In a robot's wrist, two pinion shafts each run in a double-row ball bearing. A bevel gear at the inner end pushes shaft and bearing outward, out of the seat, with about 30 N. Something has to hold the bearing's outer ring in.

The bearing is 40 mm outside and lies flush with the floor of a gear pocket. Measured from the shaft's axis, two M4 threads, 10 mm deep, stand in that floor at (35, ±25). The shaft is 22 mm thick above the bearing, and the inner ring turns with it. Gears sweep the pocket from 8.5 mm above the floor, and the screws' heads, 4 mm high, must stay below them. The pocket's wall leaves 8 mm round each screw's axis. Grease everywhere. One design must serve both shafts; 600 a year.

Thirty newtons is little; room is what decides here. A flat plate of 3 mm S235 with 4 mm screw heads on it stands 7 mm high, which leaves 1.5 mm under the gears.

The hole is 34 mm, so the plate overlaps the outer ring by 3 mm all round and stays well clear of the shaft and the turning inner ring. Bearing and floor are flush, so the plate lies flat on both and needs no step.

Its outline is drawn taut round a 46 mm circle and two ears of 5 mm radius. The ears keep 3 mm from the pocket's wall. Both screws are on one side, and the stiff web between ring and ears bears the small overhang.

Laser cutting gives the whole shape in one pass. Tumbling takes off burrs that could get into the gears; the grease protects the bare steel.

The part in FreeCAD (millimetres):

```python
"""Pinion keeper."""

import math
import FreeCAD as App
import Part
from FreeCAD import Vector

CLEAR = {3: 3.4, 4: 4.5, 5: 5.5, 6: 6.6, 8: 9, 10: 11, 12: 13.5, 16: 18, 20: 22}


def polar(r, angle, about=(0, 0)):
    return Vector(about[0] + r * math.cos(math.radians(angle)), about[1] + r * math.sin(math.radians(angle)), 0)


def paired(points):
    """The points, and their mirror images across the first axis."""
    return [*points, *((a, -b) for a, b in points[::-1] if b)]


PINION_KEEPER, PINION_KEEPER_THICK, PINION_KEEPER_EAR, PINION_KEEPER_SCREWS = (46, 34), 3, 5, paired([(35, -25)])


def belt_round(lobes):
    """The outline drawn taut round circles (a, b, radius), which are listed anticlockwise."""
    pairs = list(zip(lobes, lobes[1:] + lobes[:1]))
    leave = [math.degrees(math.atan2(q[1] - p[1], q[0] - p[0]) - math.acos((p[2] - q[2]) / math.dist(p[:2], q[:2]))) for p, q in pairs]
    edges = []
    for k, (p, q) in enumerate(pairs):
        wrap = (leave[k] - leave[k - 1]) % 360
        edges.append(Part.Arc(*(polar(p[2], leave[k - 1] + wrap * t, p) for t in (0, 0.5, 1))).toShape())
        edges.append(Part.LineSegment(polar(p[2], leave[k], p), polar(q[2], leave[k], q)).toShape())
    return Part.Face(Part.Wire(edges))


lobes = [(0, 0, PINION_KEEPER[0] / 2), *((*p, PINION_KEEPER_EAR) for p in PINION_KEEPER_SCREWS)]

result = belt_round(lobes).extrude(Vector(0, 0, PINION_KEEPER_THICK))
result = result.cut(Part.makeCylinder(PINION_KEEPER[1] / 2, PINION_KEEPER_THICK))
for a, b in PINION_KEEPER_SCREWS:
    result = result.cut(Part.makeCylinder(CLEAR[4] / 2, PINION_KEEPER_THICK, Vector(a, b, 0)))

Part.show(result)
```
